- The hinged armature of a small relay magnet; it moves the contacts.
- Datum: the core's axis, on its pole face. The core is 12 across, with an 18 mm shoe.
- Pivot: a 3 mm pin, 15 behind the axis and 2.7 above the pole face, across a yoke with cheeks 30 apart inside. The cheeks run from 19.5 behind the axis to 14.5 ahead, and carry the return flux.
- It swings 5°. As the contacts meet, 0.2 of air should remain at the pole.
- A spring in the core pushes it open with 2.5 to 6.5 N.
- An insulating plate is riveted on top by two 3 mm rivets, 10 ahead of the axis and 9 to each side.
- 1800 a year.

The flux enters above the core and leaves sideways into both cheeks. The plate therefore fills the yoke: 29.4 wide, which leaves 0.3 a side to swing, and 33 long. At 5 thick it offers each cheek 33 x 5 = 165 mm² of iron, more than the core's whole 113, so it is never the bottleneck.

The pivot hole, 3.1, runs through the middle of the thickness. With the pin 2.7 above the pole, that puts the underside 2.7 - 2.5 = 0.2 above it, the air gap wanted, with no bent lugs or separate hinge.

Two 3.1 holes take the rivets near the free end, clear of the shoe.

Mild steel is soft magnetically and cheap. The blank is laser cut from plate, cross-drilled, tumbled and zinc plated.

CAD program (OpenSCAD, mm):

```openscad
// Clapper, as the contacts meet. The core's axis is at x = -20, y = 0, and its pole face at z = 36; +x is ahead.

$fn = 96;

RIVET_HOLE = 3.1;
SHEET = 3;
POLE_FACE = 36;
YOKE_W = 36;
CLAPPER_U = [-38.5, -5.5];
CLAPPER_T = 5;
CLAPPER_PIN = 3;
FOLLOW = 0.2;
CLAPPER = [-35, POLE_FACE + FOLLOW + CLAPPER_T / 2];  // its pivot, [x, z]
CLAPPER_TOP = CLAPPER[1] + CLAPPER_T / 2;
CARRIER_RIVETS = [for (s = [-1, 1]) [-10, s * 9]];

CLAPPER_W = YOKE_W - 2 * (SHEET + 0.3);
eps = 0.1;

difference() {
    translate([CLAPPER_U[0], -CLAPPER_W / 2, CLAPPER_TOP - CLAPPER_T])
        cube([CLAPPER_U[1] - CLAPPER_U[0], CLAPPER_W, CLAPPER_T]);

    translate([CLAPPER[0], 0, CLAPPER[1]])
        rotate([90, 0, 0])
            cylinder(d = CLAPPER_PIN + 0.1, h = CLAPPER_W + 2 * eps, center = true);

    for (p = CARRIER_RIVETS)
        translate([p[0], p[1], CLAPPER_TOP - CLAPPER_T - eps])
            cylinder(d = RIVET_HOLE, h = CLAPPER_T + 2 * eps);
}
```
